Cables run down a slanted aluminium arm in an open channel, and I want them covered.

Measure s along the channel from the upper edge of the arm's slanted face, which lies 4 mm above the channel's closed upper end, and height from the edges of the channel's flanges. The channel is 40 mm wide outside and 34 inside, and 17 mm deep. Both flanges are perforated: rows of 5 mm holes lie 5 mm below the edge, and two of them are at s = 87.5 and 178.5. Use those; the arm gets no new holes.

Cover s = 65 to 210. Leave at least 25 mm of height over the middle for cables we may add later. One 4 mm cable leaves the channel near s = 205, rising to a height of 17 mm.

There is no load but wind and handling. It sees sun and rain. Ten a year.

Ten curved shells a year don't pay for a mould, so I print this one in PA12. That also lets the fixing lugs grow out of the shell.

The shell is 2 mm thick and runs from s = 62 to 214. It is 40 mm wide over the middle, level with the channel's outer faces, and rises to 34 mm, so more than the 25 mm stays free inside. Both ends taper down towards the arm. A slot 10 mm wide in the lower end lets the single cable out, and water too. Two raised bands cross the back.

At each of the two chosen holes, a pair of lugs drops into the channel. One is 11 mm thick and has a 2.8 mm pilot hole. A 3.5 mm tapping screw enters it through the flange's existing 5 mm hole, which its head covers. The opposite lug sits inside the other flange with 0.5 mm of play, and keeps the shell in line.

The model, in CadQuery:

```python
"""Loom cover."""

from math import cos, radians

import cadquery as cq

TILT_DROP = 540  # with DECK_Z and PAN_RIM it adds up to the height of the arm's top
DECK_Z = -212
PAN_RIM = 47
SHELL = 2
ARM_DEPTH = 40
ARM_WALL = 3
ARM_SLANT = 24
ARM_ELBOW = 174
ARM_TOP = TILT_DROP + DECK_Z + PAN_RIM
ARM_SLOPE_L = (ARM_TOP - ARM_ELBOW) / cos(radians(ARM_SLANT))
PERF_PITCH = 13
LOOM_ROWS = [(62, 32, 12), (72, 39, 30), (90, 40, 34), (125, 40, 32), (170, 40, 33), (200, 39, 28), (214, 34, 16)]  # along the arm, width, height


def perforation(start, end):
    """Two staggered rows: (along, row)."""
    return [(start + k * PERF_PITCH / 2, 1 - 2 * (k % 2)) for k in range(int((end - start) / PERF_PITCH * 2) + 1)]


LOOM_SCREWS = [s for s, row in perforation(29, ARM_SLOPE_L) if row < 0][4:12:7]


def loom_body(inset):
    sections = []
    for k, (x, width, height) in enumerate(LOOM_ROWS):
        x += inset * ((k == 0) - (k == len(LOOM_ROWS) - 1))
        face = cq.Face.makePlane(2 * (height - inset), width - 2 * inset)
        face = face.fillet2D(min(width, 2 * height) * 0.42 - inset, face.Vertices())
        sections.append(face.moved(cq.Plane.named("YZ", origin=(x, 0, 0)).location).outerWire())
    return cq.Workplane(obj=cq.Solid.makeLoft(sections))


inside = ARM_DEPTH / 2 - ARM_WALL
part = loom_body(0)
for x, width, height in LOOM_ROWS[3:5]:  # straps
    strap = cq.Workplane(origin=(x, 0, 0)).box(5, width + 2, 2 * height + 2).edges("|X").fillet(width * 0.42 + 1)
    part = part.union(strap)
part = part.cut(loom_body(SHELL))

cable_exit = (
    cq.Workplane("YZ", origin=(LOOM_ROWS[-2][0], 0, 0))
    .rect(10, 46)
    .extrude(LOOM_ROWS[-1][0] + 1 - LOOM_ROWS[-2][0])
    .edges("|X")
    .fillet(4.5)
)
part = part.cut(cable_exit)  # lets the single cable out
part = part.intersect(cq.Workplane(origin=(0, 0, 0.3)).box(600, 100, 100, centered=(True, True, False)))

for side, gap, length in ((1, 0, 11), (-1, 0.5, 7)):
    tabs = (
        cq.Workplane(origin=(0, 0, -9.5))
        .pushPoints([(s, side * (inside - gap - length / 2)) for s in LOOM_SCREWS])
        .rect(10, length)
        .extrude(13.5)
    )
    roots = (
        cq.Workplane(origin=(0, 0, 0.3))
        .pushPoints([(s, side * inside) for s in LOOM_SCREWS])
        .rect(10, 4)
        .extrude(3.7)
    )
    part = part.union(tabs).union(roots)

screw_holes = (
    cq.Workplane("XZ", origin=(0, inside, 0))
    .pushPoints([(s, -5) for s in LOOM_SCREWS])
    .circle(2.8 / 2)
    .extrude(11)
)

result = part.cut(screw_holes)
```
